The front end of a 3 kW servo motor: it closes the case, holds the main bearing and bolts the motor to its machine. Stations run rearward from the mounting face.
- Machine: bore for a 114.3 h7 pilot, 6 mm long; four M12 on a 200 mm circle at 45 degrees. The mounting face must lie flat.
- Aluminium frame: face at 18, register 152 mm, 9 mm deep; M8 threads on a 173 mm circle, at 28 degrees and every 90 from there.
- Bearing 35 x 72 x 17 at 10 to 27, clamped from behind by a flat ring with four M5 screws on an 84 mm circle.
- Shaft seal 30 x 47 x 7, fitted from the front, at -5 to 2.
- Shaft 30 mm in the seal, 35 mm from 5 rearward; a circlip in front of the bearing, at 8.5 to 10, turns with it and reaches 44 mm across.
- Winding starts at 52.
- Bearing load 1260 N radial at peak, 200 N axial; motor torque 29 N m.
- Up to 80 °C, coolant outside. 400 a year.

Grey iron, because the bearing seat must stay tight when hot. Aluminium would open a 72 mm seat by 72 × 11e-6 × 60 = 0.05 mm more than the steel ring grows. Sand casting suits the number, and the seats are turned from both sides.

The flange is 180 mm square and 18 mm thick. Behind it a 96 mm hub carries the bearing. The space between hub and spigot is hollowed to an 8 mm web, with eight ribs to carry the belt's load outward.

The bearing stands 0.2 mm proud of the hub, so the clamping ring grips it and not the iron. With 0.1 mm, that fails for the narrowest bearings: the width may be 0.12 mm under 17, which leaves the bearing 0.02 mm below the hub and loose under the ring. So the hub ends at 26.8, and its 16.8 mm from the bearing's shoulder must be held to ±0.05; every bearing then stands 0.03 to 0.25 mm proud. A thin wall between seal and bearing gives the seal its stop.

M8 heads sink into 9 mm counterbores, which leaves the mounting face flat. The spigot has 0.08 mm of play in the register and a groove for a 2.5 mm O-ring against coolant.

The model, in build123d:

```python
"""Front shield."""

import math
from functools import cache
from build123d import *

PITCH = {3: 0.5, 4: 0.7, 5: 0.8, 8: 1.25, 10: 1.5, 12: 1.75}
TAP_DRILL = {3: 2.5, 4: 3.3, 5: 4.2, 8: 6.8, 12: 10.2}
CLEAR = {3: 3.4, 4: 4.5, 5: 5.5, 8: 9, 12: 13.5}
DRILL_POINT = 140
LEAD = 0.5  # lead-in chamfer
REGISTER_PLAY = 0.08
EDGE_R = 2
SQUARE, FLANGE, FLANGE_R = 180, 18, 35
BOLT_CIRCLE, PILOT, PILOT_L = 200, 114.3, 6  # IEC/JEM 180 servo flange: M12 on PCD 200, pilot 114.3 h7
PILOT_D = PILOT - 0.02
REGISTER = 152
SPIGOT_L = 8
SPIGOT_BORE = 136
RING_GROOVE_D = 148
RING_GROOVE_W = 3.3
RING_GROOVE_AT = 2.2
TIE_CIRCLE = 173
TIE_ANGLE = 28
TIE_SINK_D = 14
TIE_SINK = 9
FRONT_BEARING = (35, 72, 17, 47, 11.1)  # 6207: bore, outside, width, inner ring, ball
FRONT_AT = 10
FRONT_END = FRONT_AT + FRONT_BEARING[2]
SEAL, SEAL_AT, SEAL_WALL, SEAL_WALL_D = (30, 47, 7), -5, 2.5, 36  # goes in from the front against a wall, its lip outward
SEAL_END = SEAL_AT + SEAL[2]
FRONT_HUB_END = FRONT_END - 0.2  # within 0.05 from the bearing's shoulder, so that the narrowest bearing too stands proud and the retainer nips it
FRONT_HUB, FRONT_WEB, FRONT_RELIEF, FRONT_RIBS, FRONT_RIB_W, FRONT_RIB_TOP = 96, 8, 62, 8, 6, 16
RETAINER_CIRCLE = 84
RETAINER_DEEP = 11
LOW = (Align.CENTER, Align.CENTER, Align.MIN)


def sin(degrees):
    return math.sin(math.radians(degrees))


def cos(degrees):
    return math.cos(math.radians(degrees))


def tan(degrees):
    return math.tan(math.radians(degrees))


def circle_of(diameter, count, first=0.0):
    """Evenly spaced places on a pitch circle."""
    return [(diameter / 2 * cos(first + 360 * k / count), diameter / 2 * sin(first + 360 * k / count)) for k in range(count)]


def outline(corners, plane=Plane.XY):
    """A sketch through corners (u, v) or (u, v, radius)."""
    with BuildSketch(plane) as sketch:
        with BuildLine():
            Polyline(*[c[:2] for c in corners], close=True)
        make_face()
        for u, v, radius in (c for c in corners if len(c) > 2):
            fillet(sketch.vertices().sort_by_distance((u, v, 0))[0], radius)
    return sketch.sketch


def half_section(corners):
    """The section of a round piece, from corners (diameter, z) or (diameter, z, radius)."""
    return outline([(c[0] / 2, *c[1:]) for c in corners], Plane.XZ)


def drill_depth(d, deep):
    return deep + 3 * PITCH[d]


@cache
def tapped(d, deep):
    """What a blind tapped hole takes away, from z = 0 down."""
    core, end = TAP_DRILL[d], drill_depth(d, deep)
    with BuildPart() as hole:
        revolve(half_section([(0, 0), (d, 0), (d, -deep), (core, -deep), (core, -end), (0, -end - core / 2 / tan(DRILL_POINT / 2))]), Axis.Z)
    return hole.part


BOLTS = circle_of(BOLT_CIRCLE, 4, 45)
TIES = circle_of(TIE_CIRCLE, 4, TIE_ANGLE)
RETAINER_SCREWS = circle_of(RETAINER_CIRCLE, 4, 45)


def bore_of(profile):
    return half_section([(0, profile[0][1]), *profile, (0, profile[-1][1])])


def spigot(root, way):
    """The outside of a shield's spigot, from its root to its end, and its O-ring groove."""
    d, end, groove = REGISTER - REGISTER_PLAY, root + way * SPIGOT_L, root + way * RING_GROOVE_AT
    return [(d, root), (d, end - way * LEAD), (d - 2 * LEAD, end)], (groove, groove + way * RING_GROOVE_W)


def groove_of(bottom, outside, span):
    return half_section([(bottom, span[0]), (outside + 1, span[0]), (outside + 1, span[1]), (bottom, span[1])])


def rib(inner, outer, width, floor, top):
    """A drafted rib along x that stands on a cavity's floor."""
    root, down = width / 2 + abs(top - floor) * tan(3), math.copysign(0.2, floor - top)
    half = [(root + 2 * EDGE_R, floor + 2 * down), (root + 2 * EDGE_R, floor + down), (root, floor + down, EDGE_R + 0.5), (width / 2, top, 1.5)]
    with BuildPart() as one:
        extrude(outline(half + [(-y, *rest) for y, *rest in half[::-1]], Plane.YZ.offset(inner)), amount=outer - inner, dir=(1, 0, 0))
    return one.part


def front_cavity(top=FRONT_END + 5):
    """The ribbed hollow round the front bearing's hub."""
    lean = 2 * (top - FRONT_WEB) * tan(3)
    with BuildPart() as cavity:
        revolve(half_section([(FRONT_HUB, top), (FRONT_HUB + lean, FRONT_WEB, 3), (SPIGOT_BORE - lean, FRONT_WEB, 3), (SPIGOT_BORE, top)]), Axis.Z)
        with PolarLocations(0, FRONT_RIBS):
            add(rib(FRONT_HUB / 2 - 2, SPIGOT_BORE / 2 + 2, FRONT_RIB_W, FRONT_WEB, FRONT_RIB_TOP), mode=Mode.SUBTRACT)
    return cavity.part


FRONT_BORE = [(FRONT_BEARING[1] + 2 * LEAD, FRONT_HUB_END), (FRONT_BEARING[1], FRONT_HUB_END - LEAD), (FRONT_BEARING[1], FRONT_AT), (FRONT_RELIEF, FRONT_AT),
              (FRONT_RELIEF, SEAL_END + SEAL_WALL), (SEAL_WALL_D, SEAL_END + SEAL_WALL), (SEAL_WALL_D, SEAL_END - 1)]
SEAL_SEAT = [(SEAL[1] + 0.8, -PILOT_L), (SEAL[1], SEAL_AT), (SEAL[1], SEAL_END)]
FRONT_PILOT = [(PILOT_D - 1.6, -PILOT_L), (PILOT_D, -PILOT_L + 0.8), (PILOT_D, 0)]


def front_flange(stock=0.0):
    """Drafted both ways from the level of the hollow's floor."""
    with BuildPart() as flange:
        for amount in (FLANGE - FRONT_WEB + stock, -FRONT_WEB - stock):
            with BuildSketch(Plane.XY.offset(FRONT_WEB)):
                RectangleRounded(SQUARE, SQUARE, FLANGE_R)
            extrude(amount=amount, taper=1.5)
    return flange.part


wall, groove = spigot(FLANGE, 1)
with BuildPart() as shield:
    add(front_flange())
    revolve(bore_of(FRONT_PILOT), Axis.Z)
    between = (FRONT_HUB + SPIGOT_BORE) / 2
    revolve(bore_of([*wall, (between, wall[-1][1]), (between, FRONT_HUB_END)]), Axis.Z)
    revolve(groove_of(RING_GROOVE_D, REGISTER, groove), Axis.Z, mode=Mode.SUBTRACT)
    add(front_cavity(), mode=Mode.SUBTRACT)
    for bore in (FRONT_BORE, SEAL_SEAT):
        revolve(bore_of(bore), Axis.Z, mode=Mode.SUBTRACT)
    with Locations(*BOLTS):
        Cylinder(CLEAR[12] / 2, FLANGE, align=LOW, mode=Mode.SUBTRACT)
    with Locations(*TIES):
        Cylinder(CLEAR[8] / 2, FLANGE, align=LOW, mode=Mode.SUBTRACT)
        Cylinder(TIE_SINK_D / 2, TIE_SINK, align=LOW, mode=Mode.SUBTRACT)
    with Locations(*[(x, y, FRONT_HUB_END) for x, y in RETAINER_SCREWS]):
        add(tapped(5, RETAINER_DEEP), mode=Mode.SUBTRACT)

result = shield.part
```
